Background: a toy quadcopter's front camera sits in a small housing that the pilot tilts by thumb.

Datum: tilt axis (x), on the centreline; lens toward -y, z up; mm.

- Forks: inner faces at x ±10.3, slots 3.2 wide. An O-ring, 3 bore × 1 cord, goes on each side and needs 0.3 of squeeze.
- Frame sill: edge at y 7.2, z -10.3; it must end the tilt at 70° down.
- Opening in the nose: 19.8 wide.
- Camera: body 8 × 8 × 3, front face at y -6; barrel 6.3 across to y -7.8; lens tube 4.2 across to y -10.2, its glass to y -10.6. The picture must stay level within 1°.
- Bright ring, 15.9 across, with a window inside it: both 1 thick, outer faces at y -10.6. Pegs on their backs, 0.8 across and 0.6 long, at x 7.45 and -6.2.
- Rear lid: meets the body at y 7.2, its screw pads reach forward to y 6.0; 1.4 × 4 screws at (x, z) = (-5.2, 6.2) and (5.2, -6.2), from behind, heads seated at y 7.0.
- 200,000 a year.

The sill fixes the height. A flat underside 10.3 mm below the axis meets it at 2 × atan(7.2 / 10.3) = 70°, so the housing is its own stop. The forks fix the width: sides at ±9.6 mm leave 0.7 mm for the 1 mm O-ring.

It is injection moulded in black ABS along the lens axis. The parting runs through the two 3 mm trunnions, which are moulded on and reach 1.4 mm into the forks. Corners are bevelled to an octagon, with a round bezel in front.

The camera sits in a square pocket with 0.08 mm of play, so it can roll only about 0.08 / 8 = 0.6°. A filleted tower carries that pocket on the floor.

Ring and window lie in a 16.4 mm recess, 0.2 mm below the bezel's face. Two 1.3 mm holes keep their pegs free, so both bear flat. Two bosses with 1.1 mm pilots, tied to the corners, take the lid's screws.

CAD program (FreeCAD, mm):

```python
"""Pod body."""

import math
import FreeCAD as App
import Part
from FreeCAD import Vector

WALL = 1  # nominal, in ABS
DRAFT = 1
SCREW_L = 4
PILOT_D = 1.1
SHELL_BOSS_D = 3.4
POD_X, POD_Z, POD_FLAT, POD_SIDE = 9.6, 10.3, 6.2, 6.6
POD_BACK, POD_BROW, POD_FACE, POD_FRONT = 7.2, -7.1, -9, -10.8
BEZEL_D = 18.4
RING_D = 15.9
LENS_D = 4.2
GLASS_T = 1
PEG_HOLE = 1.3
RING_PEG_X = 7.45
GLASS_PEG_X = -6.2
TRUNNION_D = 3
TRUNNION_X = 11.7
POD_SCREWS = [(-5.2, 6.2), (5.2, -6.2)]
CAMERA_W = 8
CAMERA_BARREL = 2
CAMERA_PLAY = 0.08
CAMERA_POCKET = 2.4


def polygon_at(y, points):
    """A closed polygon of (x, z) points, square to Y."""
    return Part.makePolygon([Vector(a, y, b) for a, b in points + points[:1]])


def pod_section(y, inset):
    x, z, flat, side = POD_X - inset, POD_Z - inset, POD_FLAT - 0.42 * inset, POD_SIDE - 0.42 * inset
    return polygon_at(y, [(x, side), (flat, z), (-flat, z), (-x, side), (-x, -side), (-flat, -z), (flat, -z), (x, -side)])


def along_y(x, z, d, y0, y1, taper=0):
    base, axis = Vector(x, y0, z), Vector(0, 1, 0)
    if taper:
        return Part.makeCone(d / 2, d / 2 - taper, y1 - y0, base, axis)
    return Part.makeCylinder(d / 2, y1 - y0, base, axis)


def rounded_square(y, width, radius):
    a = width / 2
    b = a - radius
    c = b + radius * math.sqrt(0.5)
    edges = []
    for s, t in [(1, 0), (0, 1), (-1, 0), (0, -1)]:
        start, end, middle, corner_end = [Vector(u * s - v * t, y, u * t + v * s) for u, v in [(a, -b), (a, b), (c, c), (b, a)]]
        edges.append(Part.LineSegment(start, end).toShape())
        edges.append(Part.Arc(end, middle, corner_end).toShape())
    return Part.Wire(edges)


def drafted_square(width, radius, y0, y1, draft):
    """A rounded square at y0 that narrows by the draft on its way to y1."""
    inset = abs(y1 - y0) * math.tan(math.radians(draft))
    return Part.makeLoft([rounded_square(y0, width, radius), rounded_square(y1, width - 2 * inset, radius - inset)], True, True)


def pod_nose(inset):
    """The chamfer round the pod's face."""
    corner = math.hypot(POD_FLAT, POD_Z)
    outline = [(0, POD_FACE + inset + 0.05), (BEZEL_D / 2 - 0.3 - 0.3 * inset, POD_FACE + inset + 0.05), (corner + 0.1, POD_BROW + 1.25 * inset), (corner + 0.1, 12), (0, 12)]
    face = Part.Face(Part.makePolygon([Vector(x, y, 0) for x, y in outline + outline[:1]]))
    return face.revolve(Vector(0, 0, 0), Vector(0, 1, 0), 360)


GLASS_Y = POD_FRONT + 0.2  # outer face of window and ring
CAMERA_Y = POD_FACE + WALL + CAMERA_BARREL  # front of the camera's square body
POD_FLOOR = GLASS_Y + GLASS_T + WALL  # inner face of the wall behind them
POD_WELL, POD_FILLET = 1.2, 0.6


def edges_at(shape, y):
    return [e for e in shape.Edges if abs(e.CenterOfMass.y - y) < 0.001]


def camera_holder():
    """A square tower on the pod's floor, with a fillet round its foot."""
    disc = along_y(0, 0, RING_D, POD_FLOOR - WALL / 2, POD_FLOOR)
    tower = drafted_square(CAMERA_W + 2 * WALL + 0.2, WALL, CAMERA_Y + CAMERA_POCKET, POD_FLOOR, -DRAFT)
    holder = disc.fuse(tower).removeSplitter()
    foot = [e for e in edges_at(holder, POD_FLOOR) if e.BoundBox.XLength < RING_D - 1]
    return holder.makeFillet(POD_FILLET, foot)


pod = Part.makeLoft([pod_section(POD_FACE, 0.1), pod_section(0, 0), pod_section(POD_BACK, 0.08)], True, True).common(pod_nose(0))
bezel = along_y(0, 0, BEZEL_D - 0.1, POD_FRONT, POD_FACE + 0.5, -0.05)
bezel = bezel.makeChamfer(0.3, edges_at(bezel, POD_FRONT))
pod = pod.fuse(bezel).removeSplitter()
trunnions = Part.makeCylinder(TRUNNION_D / 2, 2 * TRUNNION_X, Vector(-TRUNNION_X, 0, 0), Vector(1, 0, 0))
pod = pod.fuse(trunnions).removeSplitter()
inside = Part.makeLoft([pod_section(POD_FACE, WALL + 0.28), pod_section(POD_BACK + 1, WALL + 0.12)], True, True)
pod = pod.cut(inside.common(pod_nose(WALL)))
pod = pod.cut(along_y(0, 0, RING_D + 0.5, POD_FRONT, GLASS_Y + GLASS_T))
dish = along_y(0, 0, RING_D - 1, POD_FLOOR, POD_FACE + WALL + 0.3, -0.05)
pod = pod.cut(dish.makeFillet(POD_FILLET, edges_at(dish, POD_FLOOR)))

# Holder of the camera, whose square pocket keeps the horizon level, and bosses for the back
pod = pod.fuse(camera_holder()).removeSplitter()
pocket = [(CAMERA_PLAY, 0), (CAMERA_PLAY, CAMERA_POCKET - 0.4), (CAMERA_PLAY + 0.6, CAMERA_POCKET + 0.05)]
sections = []
for more, deep in pocket:
    half = (CAMERA_W + more) / 2
    sections.append(polygon_at(CAMERA_Y + deep, [(-half, -half), (half, -half), (half, half), (-half, half)]))
pod = pod.cut(Part.makeLoft(sections, True, True))
barrel = drafted_square(CAMERA_W - 1, 1, CAMERA_Y, POD_FLOOR, DRAFT)
pod = pod.cut(barrel.makeFillet(POD_FILLET, edges_at(barrel, POD_FLOOR)))
pod = pod.cut(along_y(0, 0, LENS_D + 0.2, POD_FRONT, 0))
for x in (RING_PEG_X, GLASS_PEG_X):
    pod = pod.cut(along_y(x, 0, PEG_HOLE, POD_FRONT, 0))
for x, z in POD_SCREWS:
    boss = along_y(x, z, SHELL_BOSS_D + 0.1, POD_FACE, POD_BACK - POD_WELL, 0.15)
    tie = along_y(x + math.copysign(1.4, x), z + math.copysign(1.3, z), 2.2, POD_FACE, POD_BACK - POD_WELL, 0.15)
    pod = pod.fuse(boss.fuse(tie).removeSplitter().common(pod_nose(0.25))).removeSplitter()
    pod = pod.cut(along_y(x, z, PILOT_D, POD_BACK - POD_WELL - SCREW_L + 0.3, POD_BACK))

result = pod.removeSplitter()
Part.show(result)
```
